- Closes the blind end of a worm gearbox in a robot's joint, and backs the worm's bearing there.
- Datum: the housing's end face, on the worm's axis. The face has four M6 threads at the corners of a 50 mm square. It is 84 mm wide, and its top edge is 32 mm above the axis.
- The bore is 46.98 mm. In it sits a taper roller bearing, 47 mm outside, whose outer ring ends 6 mm below the face.
- Only the outer ring may be touched. Inside 40 mm diameter, keep 4 mm free beyond that ring for the bearing's cage.
- The bearing's play is set at this end during assembly, with shim rings of about 1 mm.
- Thrust from the worm: up to 11.5 kN outward.
- Must keep grease in and rain out.
- Two gearboxes a robot, 60 caps a year.

The thrust of 11.5 kN decides the form: a square flange on four screws, with a spigot that presses on the outer ring alone. Each M6 screw carries 2.9 kN.

The spigot is 46.94 mm across, to slide into the bore. It is 5 mm long where the ring lies 6 mm down, which leaves the 1 mm for shims. A recess of 40 mm diameter and 3 mm depth, together with the shim, gives the cage its 4 mm.

The flange is 64 mm square, flush with the housing's top edge, and 8 mm thick; it is closed, so only its joint face needs sealant. A round boss, 34 mm across and 18 mm high, stands on the outside.

At 60 a year I mill it from 6061 block in two set-ups, one for each face, and anodise it black against the weather.

CAD program (CadQuery, mm):

```python
"""Joint end cap."""

import cadquery as cq

CLEAR = {3: 3.4, 4: 4.5, 5: 5.5, 6: 6.6, 8: 9, 10: 11, 12: 13.5}
SLIP = 0.04  # taken off a spigot or shaft that slides into its seat
TIGHT = 0.02  # the interference of a press fit
SHIM = 1  # a pack of shim rings, picked at assembly to set a bearing
CAGE_ROOM = 4  # kept free behind a taper bearing's cup, inside its abutment bore

CAP_SPIGOT = 6
CAP_THICK = 8

CAP, CAP_HOLES, CAP_SCREW, BOSS = 64, 25, 6, 18
BEARING_OUTSIDE, BEARING_ABUTMENT = 47, 40
PILOT = 40

cap = (
    cq.Workplane("XY")
    .rect(CAP, CAP)
    .extrude(CAP_THICK)
    .edges("|Z")
    .fillet(5)
    .faces(">Z")
    .workplane()
    .rarray(2 * CAP_HOLES, 2 * CAP_HOLES, 2, 2)
    .hole(CLEAR[CAP_SCREW])
)
cap = (
    cap.faces("<Z")
    .workplane(origin=(0, 0, 0))
    .circle((BEARING_OUTSIDE - TIGHT - SLIP) / 2)
    .extrude(CAP_SPIGOT - SHIM)
    .faces("<Z")
    .workplane(origin=(0, 0, 0))
    .hole(BEARING_ABUTMENT, CAGE_ROOM - SHIM)
)
cap = (
    cap.faces(">Z")
    .workplane(origin=(0, 0, 0))
    .circle((PILOT - 6) / 2)
    .extrude(BOSS)
)

result = cap
```
